Six identical low walls mark out the payload seat in a drone, one on each 63 mm side and two in line on each 106 mm side, at 6,000 a year. They stand on a 3 mm plywood tray that lies flat on a foam floor, so nothing may project below it, and they keep a 0.5 kg box, up to 45 mm high and held down by straps, from sliding. In the worst case one wall takes the box's full 6 g, 29 N, sideways, and there is 3.3 mm between the box's place and the battery's way out ahead of it.

Cut from the same 3 mm birch plywood as the tray, the walls need no mould, fit the 3.3 mm of room and glue to it wood to wood. One outline has to serve all six places. At 44 mm long, two fit in line on the 106 mm side and one on the 63 mm side.

The straps hold the box down, so a height of 12 mm is enough to stop it sliding. If all 29 N acts at the top edge, the moment at the foot is 350 N mm. Glue on a bare edge would be a poor way to hold that, so two tenons 10 mm wide go into the tray. Together their section modulus is 2 × 10 × 3²/6 = 30 mm³, and the stress is 12 MPa. The walls must be cut with the face grain upright, running down into the tenons: three-ply birch bears about 65 MPa in bending along that grain, but only about 11 MPa across it.

The tenons are 2.8 mm long and end just inside the tray's underside. Their ends are chamfered 0.6 mm to start easily by hand, and the top corners are rounded to 3 mm.

The model, in CadQuery:

```python
"""Fence."""

import cadquery as cq

PLY = 3
FENCE = (44, 12)
TENON_W = 10


def tenons(length):
    """Where the two tenons of an upright strip lie along it."""
    return [(s * (length - TENON_W - 8) / 2, -(PLY - 0.2) / 2) for s in (1, -1)]


def upright(length, height):
    """A plywood strip that stands on y = 0, with two tenons that go into the tray."""
    return (
        cq.Workplane("XY")
        .moveTo(0, height / 2)
        .rect(length, height)
        .extrude(PLY / 2, both=True)
        .edges("|Z and >Y")
        .fillet(3)
        .pushPoints(tenons(length))
        .rect(TENON_W, PLY - 0.2)
        .extrude(PLY / 2, both=True)
        .edges("|Z and <Y")
        .chamfer(0.6)
    )


def make_fence():
    return upright(*FENCE)


result = make_fence()
```
